Please design the root piece of a robot finger: the finger bends on it, and it rocks sideways on the hand. Datum: the bending axis; x to the finger's back, y along that axis, z to the fingertip.

- Finger: 4 mm shaft on the axis. Its fork has cheeks from y ±4.1 to ±7.6, rounded at 5.5 mm, with bush ends at ±3.9. Its body starts at z 7.5. It bends 75° forwards and must stop at 15° back.
- Idler on that shaft: 16.3 mm across, 3 mm wide. Its cord loads the shaft with up to 650 N.
- Rocking shaft: along x at z −14, pressed in, 6 mm across from x −0.8 to 5.5. In front of that it is 7 mm across and holds an 8 mm pulley, from which the cord runs up from x −2.8, z −12.3 to the front of the idler. Rocks 5° each way; the frame offers stop faces at z −19.5, out to y ±7 at x 5.5. Further forward they widen, to y −8.2 at x −0.8 and to y 7.8 at x 1.5, and from x 0.1 to −0.8 they rise by 0.05 mm.
- Spring pin: 3 mm, along x at y 10, z −14, free forward of x 1.5.
- Return band: rubber, 10 × 1.5 mm, up the back, under a clamp 18.2 × 4 mm with M2 screws 14 mm apart.

Thirty a year.

Two crossed axes and a loaded shaft in so little room call for one solid piece, milled from 7075-T6.

The tongue is 7.6 mm thick, which leaves 0.1 mm to each bush end. A 3.2 mm slit, cut at a slant of 20°, takes the idler, so the 650 N enters the tongue close on both sides of it. The slant opens the slit's foot in front, where the cord comes up. The tongue's top is a flat leaning 15° back, on which the finger's body comes to rest when open. Its rear corner is rounded at 4 mm because the band rides over it.

Below, a shoulder 18.2 mm wide carries the clamp. The clamp sits on lands beside a channel 1 mm deep, so the lands and not the screws' torque set how hard the band is squeezed.

The lug round the rocking shaft ends at z −18.87. Its flat underside meets the frame's stops at y ±7 after 5°. For that the flat ends at y ±7.4, and forward of x 0.2 it stands 0.1 mm higher, clear of the stops' rise of 0.05 mm. A flat out to y ±8.1 and level to the front would strike the stops where they are wider, after 4.2° on the −y side and 4.6° on the +y side. A wing on one side holds the spring pin in a 2.98 mm reamed hole, and is cut back in front so that the pin stands free.

The part in FreeCAD (millimetres):

```python
"""Finger base. Carries the base joint, and rocks sideways on the roll shaft."""

import math
import FreeCAD as App
import Part
from FreeCAD import Vector

BASE_OPEN = 15
ROLL = 5
BODY_LOW = 7.5
LOBE_R = 5.5
TONGUE_HALF = 3.8
HORN = (1.5, 6.4)
SLOT_HALF = 1.6
SHAFT_D = 4
PRESS = 0.02
IDLER_ROOM, IDLER_LEAN = 8.5, 20                  # the slit is sawn aslant round the idler
BAND_WIDE = 10
KNUCKLE_GAP = 1
CLAMP_HIGH = 4
CLAMP_PITCH = 14
ROLL_Z = -14
ROLL_SEAT_D = 6
LUG_FRONT, LUG_BACK, KNUCKLE_HALF, KNUCKLE_LOW, KNUCKLE_BACK, KNUCKLE_CLAMP = -0.8, 5.5, 9.1, -9.3, 8.4, -7.2
KNUCKLE_R, KNUCKLE_HORN, WING_FRONT, WING_Y = 7.3, (8.2, 4), 1.5, 5
STOP_Y, STOP_Z = 7, -19.5
LUG_FLAT, LUG_RELIEF = 7.4, (0.2, 0.1)            # the flat that meets the stops ends here, and stands higher in front, where they rise
LUG_LOW = round(ROLL_Z + (STOP_Z - ROLL_Z) * math.cos(math.radians(ROLL)) + STOP_Y * math.sin(math.radians(ROLL)), 2)
LEVER = 10
SPRING_PIN_D = 3
PITCH = {2: 0.4, 2.5: 0.45, 3: 0.5}
LEAD_IN = 0.3
X = Vector(1, 0, 0)
Y = Vector(0, 1, 0)
SIDES = (1, -1)


def drill(part, holes):
    """Cuts holes: a blind "tap", or "ream" right through."""
    for kind, d, at, way, depth in holes:
        part = part.cut(Part.makeCylinder(d / 2, depth, at, way))
        if kind == "tap":
            part = part.cut(Part.makeCylinder((d - PITCH[d]) / 2, depth + 2 * PITCH[d], at, way))
        if kind == "ream":
            part = part.cut(Part.makeCone(d / 2 + LEAD_IN, d / 2, LEAD_IN, at, way))
    return part


def block(xs, ys, zs):
    return Part.makeBox(abs(xs[1] - xs[0]), abs(ys[1] - ys[0]), abs(zs[1] - zs[0]), Vector(min(xs), min(ys), min(zs)))


def side_line(points):
    """The straight edges through points (x, z) of the side view."""
    return Part.makePolygon([Vector(x, 0, z) for x, z in points]).Edges


def side_arc(*points):
    """An arc through three points (x, z) of the side view."""
    return Part.Arc(*[Vector(x, 0, z) for x, z in points]).toShape()


def both_ways(edges, half):
    """Extrudes a closed side view by half to each side."""
    face = Part.Face(Part.Wire(edges))
    return face.translated(Vector(0, -half, 0)).extrude(Vector(0, 2 * half, 0))


def rotated(point, angle):
    """A point (x, z) of a digit, leant outward by angle."""
    c, s = math.cos(math.radians(angle)), math.sin(math.radians(angle))
    return point[0] * c + point[1] * s, point[1] * c - point[0] * s


def tongue(lobe, back, corner, lean=0):
    """The side of a tongue about its joint: a straight back up to the rounded horn that stops the next link, and a lobe."""
    touch = math.atan2(BODY_LOW, HORN[0]) + math.acos(lobe / math.hypot(HORN[0], BODY_LOW))
    front, flank = rotated((HORN[0], BODY_LOW), lean), rotated((lobe * math.cos(touch), lobe * math.sin(touch)), lean)
    horn = front[1] - (back - front[0]) * math.tan(math.radians(lean))
    slope = math.radians(lean)
    trim = corner / math.tan(math.radians(90 + lean) / 2)
    turn = math.radians(90 - lean) / 2
    low = (back, horn - trim)
    middle = (back - corner + corner * math.cos(turn), horn - trim + corner * math.sin(turn))
    high = (back - trim * math.cos(slope), horn + trim * math.sin(slope))
    crown = (touch - slope + math.pi) / 2
    return [*side_line([(back, 0), low]),
            side_arc(low, middle, high),
            *side_line([high, front, flank]),
            side_arc(flank, (lobe * math.cos(crown), lobe * math.sin(crown)), (-lobe, 0))]


def idler_slit(lean, reach):
    """A slit round the base idler, down to a floor that faces the joint from the side that lean points to."""
    slit = Part.makeBox(40, 2 * SLOT_HALF, reach, Vector(-20, -SLOT_HALF, IDLER_ROOM - reach))
    return slit.rotated(Vector(0, 0, 0), Y, lean)


def band_seat(floor, low, high):
    """The channel of the band in the back. The clamp is screwed down on the lands beside it, which set the squeeze."""
    return block((floor, 20), (-BAND_CHANNEL, BAND_CHANNEL), (low, high))


BAND_CHANNEL = BAND_WIDE / 2 + 0.25
KNUCKLE_HOLES = [("ream", SHAFT_D, Vector(0, TONGUE_HALF, 0), -Y, 2 * TONGUE_HALF),
                 ("ream", ROLL_SEAT_D, Vector(LUG_FRONT, 0, ROLL_Z), X, LUG_BACK - LUG_FRONT),
                 ("ream", SPRING_PIN_D - PRESS, Vector(WING_FRONT, LEVER, ROLL_Z), X, LUG_BACK - WING_FRONT),
                 *[("tap", 2, Vector(KNUCKLE_BACK, side * CLAMP_PITCH / 2, KNUCKLE_CLAMP), -X, 4.2) for side in SIDES]]

sweep, top, seat = LOBE_R + 0.4, KNUCKLE_CLAMP + CLAMP_HIGH / 2, KNUCKLE_BACK - KNUCKLE_GAP
root = side_line([(-KNUCKLE_R, 0), (-KNUCKLE_R, KNUCKLE_LOW), (seat, KNUCKLE_LOW), (seat, top + 1.3),
                  (KNUCKLE_HORN[0], -0.5), (KNUCKLE_HORN[0], 0)])
head = root + tongue(KNUCKLE_R, *KNUCKLE_HORN, BASE_OPEN)
rise = math.acos(-top / sweep)
rim = (sweep * math.sin(rise), top)
shoulder = [*side_line([rim, (KNUCKLE_BACK, top), (KNUCKLE_BACK, KNUCKLE_LOW), (-KNUCKLE_R, KNUCKLE_LOW),
                        (-KNUCKLE_R, -sweep), (0, -sweep)]),
            side_arc((0, -sweep), (sweep * math.sin(rise / 2), -sweep * math.cos(rise / 2)), rim)]
wing, under = LEVER + 2.7, ROLL_Z - 2.7
lug = [(-LUG_FLAT, LUG_LOW), (LUG_FLAT, LUG_LOW), (wing, under), (wing, ROLL_Z + 2), (KNUCKLE_HALF, KNUCKLE_LOW),
       (-KNUCKLE_HALF, KNUCKLE_LOW), (-KNUCKLE_HALF, under)]
lug_face = Part.Face(Part.makePolygon([Vector(LUG_FRONT, y, z) for y, z in lug + lug[:1]]))

base = both_ways(head, TONGUE_HALF)
base = base.fuse(both_ways(shoulder, KNUCKLE_HALF)).removeSplitter()
base = base.fuse(lug_face.extrude(X * (LUG_BACK - LUG_FRONT))).removeSplitter()
base = base.cut(block((LUG_FRONT, WING_FRONT), (WING_Y, wing), (LUG_LOW, KNUCKLE_LOW)))
base = base.cut(block((LUG_FRONT, LUG_RELIEF[0]), (-KNUCKLE_HALF, KNUCKLE_HALF), (LUG_LOW, LUG_LOW + LUG_RELIEF[1])))
base = base.cut(idler_slit(180 - IDLER_LEAN, 3 * IDLER_ROOM))
base = base.cut(band_seat(seat, -20, top)).removeSplitter()
base = drill(base, KNUCKLE_HOLES)

result = base.removeSplitter()
Part.show(result)
```
